- Closes one long side of a grid robot's upper body and ties two corner posts to the frame. The lid locks to it.
- Positions: u from the middle, heights from the rails.
- Posts: M4 threads at u ±319, heights 540, 620, 700, 755. M6 bolts pass from the frame into the posts at u ±321, heights 462 and 480. Post spacing is set by other parts on assembly, within 0.75 each way.
- Cam tracks of a moving wheel carrier reach through: u ±130, heights 500 to 596 over their travel.
- Two looms, up to 11 across, pass near u ±80, height 680, and flex 30 downwards.
- Two 8 mm lock pins at u ±82, height 787. Lifting a dead robot by its lid pulls each up with 550 N.
- Two cord ends are screwed on with M4, at (15, 757) and (-125, 745).
- Room in thickness: 2, between frame and posts. 400 a year.

The wall is flat and full of openings, so it is laser-cut from 2 mm 5052 aluminium sheet, 656 x 355. No bends are needed, as posts and frame stiffen its edges.

The lock pins load the sheet hardest. Each bears with 550 / (8 x 2) = 34 MPa, and 14 mm of sheet remain above the hole.

Post spacing is settled by other parts, so the wall must not fight it. The M4 holes are slots with 0.75 of float each way, level, so they still carry vertical load. The M6 holes are 7.5 across for the same reason.

One window, 270 wide from 486 to 600, lets the cam tracks through with at least 4 above and 14 below. A second, from 618 to 704, gives the looms room to flex. The strip between them keeps the sheet from becoming one large hole.

Self-clinching M4 nuts take the cords, because 2 mm of aluminium holds too little thread.

The model, in CadQuery:

```python
"""Side wall."""

import cadquery as cq

CLEAR = {3: 3.4, 4: 4.5, 5: 5.5, 6: 6.6, 8: 9, 12: 13.5}  # ISO 273 clearance holes
CLINCH_HOLE = 5.4


def both(*values):
    return [s * v for v in values for s in (-1, 1)]


def grid(xs, ys):
    return [(x, y) for x in xs for y in ys]


POST_TOP = 805
WALL_T, WALL_HALF = 2, 328
WALL_SCREW_X, WALL_SCREWS = 319, (540, 620, 700, 755)
CAM_GAP, CAM_WINDOW = 135, (486, 600)  # half width and heights of the way for the cams
LOOM_WINDOW = (-140, 140, 618, 704)
DECK_Z = 490
BAR_H = 40
BEARER_BOLT_X, BEARER_BOLTS = 321, (462, 480)
POST_FLOAT = 0.75  # each way along x, until the post's bolts are tightened
LOCK_PINS = grid(both(82), (787,))
LOCK_PIN_D = 8
TETHER_AT = (15, 757)
LANYARD_AT = {"front": (-125, 745), "back": (125, 745)}
STRUT_FOOT = (171, 746)
PIVOT_HOLE = 8.3


def patch(x0, x1, y0, y1, r=8):
    return (
        cq.Workplane("XY", origin=((x0 + x1) / 2, (y0 + y1) / 2, 0))
        .rect(x1 - x0, y1 - y0)
        .extrude(WALL_T)
        .edges("|Z")
        .fillet(r)
    )


def at(body, points):
    return body.faces(">Z").workplane(origin=(0, 0, 0)).pushPoints(points)


def pierce(body, points, d):
    return at(body, points).hole(d)


face = "front"

wall = (
    patch(-WALL_HALF, WALL_HALF, DECK_Z - BAR_H, POST_TOP, 2)
    .cut(patch(-CAM_GAP, CAM_GAP, *CAM_WINDOW, 4))
    .cut(patch(*LOOM_WINDOW))
)
wall = (
    at(wall, grid(both(WALL_SCREW_X), WALL_SCREWS))
    .slot2D(2 * POST_FLOAT + CLEAR[4], CLEAR[4])
    .cutThruAll()
)
wall = pierce(wall, grid(both(BEARER_BOLT_X), BEARER_BOLTS), 6 + 2 * POST_FLOAT)
wall = pierce(wall, LOCK_PINS, LOCK_PIN_D + 0.3)
if face == "back":
    wall = pierce(wall, [(-STRUT_FOOT[0], STRUT_FOOT[1])], PIVOT_HOLE)
wall = pierce(wall, [TETHER_AT, LANYARD_AT[face]], CLINCH_HOLE)

result = wall
```
